We need the plate that ties the stand of a fitting mannequin together. Datum: the lift axis, x toward the column.

- Two feet, 190 mm across, stand above it at x = 0 and x = 360, with a 6 mm platform sheet between. Each takes four M8 screws from below, on a 42 mm radius at 45 degrees.
- Underneath, two beams 100 mm wide cross at x = 180, at 45 degrees to x.
- At x = 0 a 12 mm shaft passes through, and a 12 mm cable sleeve at x = 21.5.
- A gearmotor hangs below on four M4 screws at x = -32 and 8, y = ±14.
- A supply box that needs a lid hangs at x = -360 to -110, y = ±148. Its M4 screws are at x = -330 and -140, y = ±141, and an M4 earth screw at (-285, -50).

A push on the mannequin puts up to 144 N m into a foot. Indoor use, 100 a year.

The feet stand mostly between the beams, so the plate's main job is to carry a foot's moment across to them. Beside each foot a beam begins 109 mm from the centre line, 14 mm outside the foot's rim. A width of 300 mm laps 41 mm onto it, enough to weld.

The moment becomes 144 N m / 0.218 m = 660 N at each beam. Where the foot lifts, its screws hold the plate 79 mm from the beam: 52 N m on 190 x 5 mm, less two 9 mm holes, is 73 MPa, of 235. At the column the plate ends 80 mm past the foot's centre, which leaves 175 mm and makes it 80 MPa. The M4 threads are 1.25 diameters deep.

S235 welds to the beams without preparation. The outline is laser-cut. It runs from -365, just past the box it closes, to 440, with the corners cut off at the column end. The M8 holes are 9 mm, the shaft's 16 and the sleeve's 12.5. The M4 holes are tapped before welding, and the plate is powder coated together with the frame. For that the M4 holes are plugged, and a 10 mm spot round the earth screw's hole is masked on the underside: powder would clog the threads and insulate the earth.

The part in CadQuery (millimetres):

```python
"""Base plate."""

import math

import cadquery as cq

COLUMN_X = 360
BASE_T, BASE_W, BASE_FROM, BASE_TO = 5, 300, -365, 440
FOOT_SCREW_R = 42
CABLE_R = 21.5
CABLE_HOLE = 12
BEARING_BORE = 12
GEARBOX_HOLES = [(x, y) for x in (-32, 8) for y in (-14, 14)]
BOX_X = -235
BOX_W = 260
BOX_SCREWS = [(x, y * (BOX_W / 2 + 11)) for x in (-95, 95) for y in (-1, 1)]
FRAME_EARTH = (-50, -50)
CLEAR = {2.5: 2.9, 3: 3.4, 4: 4.5, 5: 5.5, 6: 6.6, 8: 9, 12: 13}


def around(radius, count, first=0):
    """Spots on a circle about the origin, evenly all round."""
    angles = [math.radians(first + 360 * k / count) for k in range(count)]
    return [(radius * math.cos(a), radius * math.sin(a)) for a in angles]


FOOT_SCREWS = around(FOOT_SCREW_R, 4, 45)


def foot_holes(body):
    """Both feet's screws, and the ways for the lift's shaft and cables."""
    return (
        body.faces(">Z")
        .workplane(origin=(0, 0, 0))
        .pushPoints([(x + u, v) for x in (0, COLUMN_X) for u, v in FOOT_SCREWS])
        .hole(CLEAR[8])
        .pushPoints([(0, 0)])
        .hole(BEARING_BORE + 4)
        .pushPoints([(CABLE_R, 0)])
        .hole(CABLE_HOLE + 0.5)
    )


half = [(BASE_FROM, -BASE_W / 2), (COLUMN_X, -BASE_W / 2), (BASE_TO, -BASE_W / 4)]
plate = (
    cq.Workplane("XY")
    .polyline(half + [(x, -y) for x, y in half[::-1]])
    .close()
    .extrude(BASE_T)
    .edges("|Z")
    .fillet(10)
)
plate = foot_holes(plate)
plate = (
    plate.faces(">Z")
    .workplane(origin=(0, 0, 0))
    .pushPoints(GEARBOX_HOLES + [(BOX_X + x, y) for x, y in (*BOX_SCREWS, FRAME_EARTH)])
    .hole(4)
)

result = plate
```
